Three of these gears share the torque in a robot joint's planetary stage, each 12 mm from the centre. Each meshes with a 12-tooth sun (profile shift 0.45) and a fixed 81-tooth ring (shift 1.23), both module 0.5 and 20°, whose common tooth width is 5.6 mm. It turns on a 4 mm pin with a cage of 1.5 mm needles, 7 mm long, between two steel washers of 8 mm diameter that stand 7.2 mm apart. At peak the pin carries 333 N, half from each mesh, and the gear turns at up to 705 rpm on it, in grease. The sun is slid in endwise at assembly. The joint's backlash must stay under 20 arcmin, and 60,000 gears are needed a year.

With 34 teeth and a profile shift of 0.69, both meshes close at 12 mm. The needles run directly on the bore, so it has to be as hard as the teeth. I turn the blank from 16MnCr5 bar, hob it, case-harden it, then grind the bore and both end faces.

The bore is 7.01 mm: pin, two needles and 0.01 mm of play, which costs about 3 arcmin at 12 mm radius. Each tooth is thinned by only 0.02 mm for the same reason.

The teeth are 5 mm wide, but the needles want 7 mm. So a 9 mm hub stands out 1 mm on each side. It also meets the 8 mm washers, on the 0.3 mm that is left outside the chamfered bore, with 0.2 mm of end play. Chamfers of 0.4 mm on the tooth ends lead the sun into mesh. Both sides are alike, so the gear can't be put in the wrong way round.

The part in CadQuery (millimetres):

```python
"""Planet. The same from either side."""

import math
import cadquery as cq

EDGE = 0.2  # edge break
MODULE = 0.5
PRESSURE_ANGLE = 20
PLANET_TEETH, PLANET_SHIFT, PLANET_D = 34, 0.69, 18.55
THINNING = 0.02  # off each hobbed tooth
PIN_D = 4
NEEDLE_D = 1.5
NEEDLE_PLAY = 0.01  # the middle of the cage's G6 raceway
PLANET_BORE = PIN_D + 2 * NEEDLE_D + NEEDLE_PLAY
PLANET_L = 7
PLANET_W = 5
PLANET_HUB_L = (PLANET_L - PLANET_W) / 2
PLANET_HUB_D = 9
PLANET_HUB_R = 0.5
TOOTH_LEAD = 0.4  # chamfer on the tooth ends, which slide into mesh


def polar(radius, angle):
    return radius * math.cos(math.radians(angle)), radius * math.sin(math.radians(angle))


def involute_sketch(teeth, shift, thinning, root_d, tip_d, z):
    """Involute teeth, the first on +x. Their roots are rounded."""
    alpha, pitch_r, step = math.radians(PRESSURE_ANGLE), MODULE * teeth / 2, 360 / teeth
    base_r, thickness = pitch_r * math.cos(alpha), MODULE * (math.pi / 2 + 2 * shift * math.tan(alpha)) - thinning
    low = max(base_r, root_d / 2 + MODULE / 4)
    high = tip_d / 2
    flank = []
    for share in (0, 0.1, 0.3, 0.6, 1):
        radius = low + (high - low) * share
        angle = math.acos(base_r / radius)
        flank.append((radius, math.degrees(thickness / 2 / pitch_r + math.tan(alpha) - alpha - math.tan(angle) + angle)))
    gear = cq.Workplane("XY", origin=(0, 0, z))
    for middle in (k * step for k in range(teeth)):
        rising, falling = [polar(r, middle - a) for r, a in flank], [polar(r, middle + a) for r, a in reversed(flank)]
        gear = (
            gear.spline(rising)
            .threePointArc(polar(tip_d / 2, middle), falling[0])
            .spline(falling)
            .threePointArc(polar(root_d / 2, middle + step / 2), polar(low, middle + step - flank[0][1]))
        )
    return gear.close()


def root_diameter(teeth, shift):
    return MODULE * (teeth - 2.5 + 2 * shift)


front, rim = PLANET_HUB_L, PLANET_D + 2 * EDGE
blank = (
    cq.Workplane("XY", origin=(0, 0, front))
    .circle(rim / 2)
    .extrude(PLANET_W)
    .edges("%CIRCLE")
    .chamfer(TOOTH_LEAD + EDGE)
)
hub = cq.Workplane("XY").circle(PLANET_HUB_D / 2).extrude(PLANET_L)

result = (
    involute_sketch(PLANET_TEETH, PLANET_SHIFT, THINNING, root_diameter(PLANET_TEETH, PLANET_SHIFT), PLANET_D, front)
    .extrude(PLANET_W)
    .intersect(blank)
    .union(hub)
    .edges("%CIRCLE and (not (<Z or >Z))")
    .filter(lambda e: abs(e.radius() - PLANET_HUB_D / 2) < 1e-4)
    .fillet(PLANET_HUB_R)
    .faces(">Z")
    .workplane(origin=(0, 0, PLANET_L))
    .hole(PLANET_BORE)  # the needles' outer race
    .faces("<Z or >Z")
    .edges(cq.selectors.RadiusNthSelector(0))
    .chamfer(EDGE)
)
```
